In a robot's elbow, a motor pinion drives a hollow reducer through one spur gear on the reducer's input sleeve. Design that gear. Datum: the sleeve's end face, on its axis, positive away from the reducer.

- Sleeve: 65.96 mm outside, with six M4 threads on a 55 mm circle in its end.
- A fixed cable tube of 40 mm diameter runs through the middle.
- Pinion: module 1.5, 24 teeth, 20° pressure angle, 72 mm from the axis, its teeth from −2 to 17 mm.
- Room: 120 mm diameter, from −3 to 19 mm.
- Peak torque 38 N m, both ways; up to 1,400 rpm in grease.
- Backlash of the pair: 0.1 mm.
- 300 a year.

The centre distance of 72 mm and the 24-tooth pinion call for 72 teeth, a 3:1 stage. The peak force at the 54 mm pitch radius is 38 / 0.054 = 700 N. Over an 18 mm face that bends the teeth to about 60 MPa, so wear and accuracy decide. I choose 16MnCr5, hobbed and case-hardened, with the flanks ground afterwards. The teeth are thinned by 0.05 mm, half of the pair's backlash.

A 66 mm pilot, 2 mm deep, centres the gear on the sleeve's outside, so the screws only clamp. The 43 mm bore clears the fixed tube by 1.5 mm all round. Six M4 heads sit in a recess 63 mm across and 4.5 mm deep, and don't stand out into the gear room. The gear is 111 mm over its teeth, inside the 120 mm room.

CAD program (CadQuery, mm):

```python
"""J3 wheel."""

import math
import cadquery as cq


def polar(r, angle):
    return r * math.cos(math.radians(angle)), r * math.sin(math.radians(angle))


LEAD = 0.5
CLEAR, SINK = 4.5, 8  # M4
MODULE, WHEEL, WIDTH = 1.5, 72, 16
BORE, PILOT = 21.5, 33
SCREWS_R, SCREWS, SEAT = 27.5, 6, 11.5
WHEEL_LIP, BACKLASH = 2, 0.05  # off each gear's teeth; after hardening a gear grinder finishes the flanks to ISO 1328 grade 5


def spur_outline(module, teeth):
    """Involute teeth of 20 degrees, the first on +X."""
    pitch = module * teeth / 2
    base, root, tip = pitch * math.cos(math.radians(20)), pitch - 1.25 * module, pitch + module
    involute = lambda r: math.degrees(math.tan(math.acos(min(base / r, 1))) - math.acos(min(base / r, 1)))
    half = lambda r: math.degrees((math.pi / 2 - BACKLASH / module) / teeth) + involute(pitch) - involute(r)
    radii = (root, pitch, tip)
    outline = cq.Workplane("XY", origin=(0, 0, -WHEEL_LIP))
    for k in range(teeth):
        a = 360 * k / teeth
        rise, fall = [polar(r, a - half(r)) for r in radii], [polar(r, a + half(r)) for r in radii[::-1]]
        outline = outline.lineTo(*rise[0]) if k else outline.moveTo(*rise[0])
        outline = outline.threePointArc(rise[1], rise[2]).lineTo(*fall[0]).threePointArc(fall[1], fall[2])
    return outline.close()


wheel_recess = SCREWS_R + SINK / 2  # the radius of the recess for the screws' heads

result = (
    spur_outline(MODULE, WHEEL)
    .extrude(WHEEL_LIP + WIDTH)
    # the pilot bore with its lead-in
    .faces("<Z").workplane(origin=(0, 0, 0))
    .circle(PILOT).cutBlind(-WHEEL_LIP)
    .faces("<Z").edges(cq.selectors.NearestToPointSelector((0, 0, -WHEEL_LIP)))
    .chamfer(LEAD)
    # the recess, the bore and the clearance holes
    .faces(">Z").workplane(origin=(0, 0, 0))
    .circle(wheel_recess).cutBlind(SEAT - WIDTH)
    .faces(">Z").workplane(origin=(0, 0, 0))
    .hole(2 * BORE)
    .faces(">Z").workplane(origin=(0, 0, 0))
    .polarArray(SCREWS_R, 0, 360, SCREWS)
    .hole(CLEAR)
)
```
